- Stands between two upright steel plates and fixes them to a pad on a press's reel stand. The plates carry a lift cylinder and a shaft bearing.
- The plates are 146 mm apart and must be parallel. Each offers two holes for M10 screws, 28 mm apart.
- Datum: the line of these screws. The plates' lower edges are 12 mm below it, and the pad is 15 mm below it.
- The pad has two M12 bolts from beneath, 70 mm apart along the foot, with a 10 mm dowel midway.
- Load: up to 3 kN down, or 1.7 kN up when the arm's torque tips the plates.
- 40 a year.

The foot is a spacer as much as a support, so its length matters most. I saw it from 50 × 25 mm S235 bar and grind both ends to 146 mm, which sets the plates parallel.

The section runs from 15 mm below the screw line to 10 mm above it. The sole therefore stands 3 mm proud of the plates, and only the foot touches the pad. The 50 mm width leaves 6 mm of metal outside the M10 threads at their 28 mm pitch.

These threads go 24 mm into each end. Their core holes run 4.5 mm deeper and stop 3.5 mm short of the M12 holes, which pass right through the 25 mm. The dowel hole in the middle is also through, so a tight dowel can be driven out. Pulled up with 1.7 kN, each M12 takes only 0.85 kN.

CAD program (CadQuery, mm):

```python
"""Cheek foot. One under the pivot, one under the cylinder's eye. Each sole stands proud of the cheeks, and is held on a pad of the reel stand by two M12 and a dowel."""

import cadquery as cq

PITCH = {3: 0.5, 4: 0.7, 5: 0.8, 6: 1, 8: 1.25, 10: 1.5, 12: 1.75, 14: 2, 16: 1.5, 20: 1.5, 20.955: 1.814, 27: 1.5}
CHEEK_GAP = 146
CHEEK_FOOT = (50, 25)
SOLE_DROP = 15
CHEEK_SCREWS, STAND_BOLTS, STAND_DOWEL = 28, 70, 10  # pitches of two M10 at each end and two M12 in the sole; the dowel between these
PIN_THREAD = 24


def tapped(work, d, depth):
    """A blind thread, drilled three pitches deeper."""
    core = round(d - PITCH[d] + 0.01, 1)
    return work.cboreHole(core, d, depth, depth + 3 * PITCH[d])


foot = cq.Workplane("XY", origin=(0, -SOLE_DROP, 0)).box(*CHEEK_FOOT, CHEEK_GAP, centered=(True, False, True))

for end in (">Z", "<Z"):
    screws = foot.faces(end).workplane(origin=(0, 0, 0)).rarray(CHEEK_SCREWS, 1, 2, 1)
    foot = tapped(screws, 10, PIN_THREAD)

foot = foot.faces("<Y").workplane(origin=(0, 0, 0)).hole(STAND_DOWEL)
foot = foot.faces("<Y").workplane(origin=(0, 0, 0)).rarray(1, STAND_BOLTS, 1, 2).hole(12)

result = foot
```
